A rotary union on top of the robot's wrist brings air and signals to the turning gripper. Its stator must not turn, and its conduit needs an anchor. Design the one piece that does both.

Datum: the union's vertical axis and the wrist casting's flat top. Y is the distance out from the axis.
- Two M8 threads in the casting: Y 68, 16 mm either side of the centre line.
- The stator's torque tab, 12 mm wide and 5 mm thick, points down at Y 50 and ends 0.5 mm above the casting.
- The union's hub, 77 mm across, turns 3.5 mm above the casting.
- A conduit clamp with an M10 stud and a nut below it, at Y 145. The casting ends at about Y 114.

Allow for a 200 N pull on the conduit. Dusty and wet; 400 a year.

Everything can be reached from one plane, so this is a flat plate, 56 x 123 mm, laser-cut from 6 mm S355. It is tumbled and powder-coated.

The inner edge stops at Y 40. The hub's radius is 38.5 mm and it turns at the plate's height, so 1.5 mm is left between them. The tab drops into a 12.3 x 6 mm window. That is close enough to stop the stator, yet loose enough not to load the union's bearings.

Two 9 mm holes take the M8 screws. The plate then overhangs the casting, so the nut under the 11 mm clamp hole stays free for a spanner.

A 200 N upward pull at the clamp, 77 mm from the screws, bends the plate with 15.4 N m. Across the two holes the section modulus is 38 x 6² / 6 = 228 mm³, which gives 68 MPa.

CAD program (OpenSCAD, mm):

```openscad
// Union bracket.
//
// The origin is where the union's axis meets the casting's flat top. The plate lies on that top and runs outward along -Y,
// so the brief's Y 68 is y = -68 here.

$fn = 96;

eps = 0.01;

// Clearance holes
CLEARANCE_8 = 9;
CLEARANCE_10 = 11;

BRACKET_T = 6;
UNION_TAB_Y = -50;
UNION_TAB = [12, 5];
UNION_CLAMP_Y = -145;
UNION_BRACKET_W = 56;
UNION_SCREWS = [for (x = [-16, 16]) [x, -68]];

CORNER_R = 8;
WINDOW_R = 1;

module rounded_rectangle(size, r) {
    offset(r) offset(delta = -r) square(size, center = true);
}

module union_bracket_outline() {
    y0 = UNION_CLAMP_Y - 18;
    y1 = UNION_TAB_Y + 10;

    translate([0, (y0 + y1) / 2])
        rounded_rectangle([UNION_BRACKET_W, y1 - y0], CORNER_R);
}

difference() {
    linear_extrude(BRACKET_T) union_bracket_outline();

    // Clamp stud
    translate([0, UNION_CLAMP_Y, -eps])
        cylinder(d = CLEARANCE_10, h = BRACKET_T + 2 * eps);

    // Screws
    for (p = UNION_SCREWS)
        translate([p[0], p[1], -eps])
            cylinder(d = CLEARANCE_8, h = BRACKET_T + 2 * eps);

    // Window for the union's tab
    translate([0, UNION_TAB_Y, -eps])
        linear_extrude(BRACKET_T + 2 * eps)
            rounded_rectangle([UNION_TAB[0] + 0.3, UNION_TAB[1] + 1], WINDOW_R);
}
```
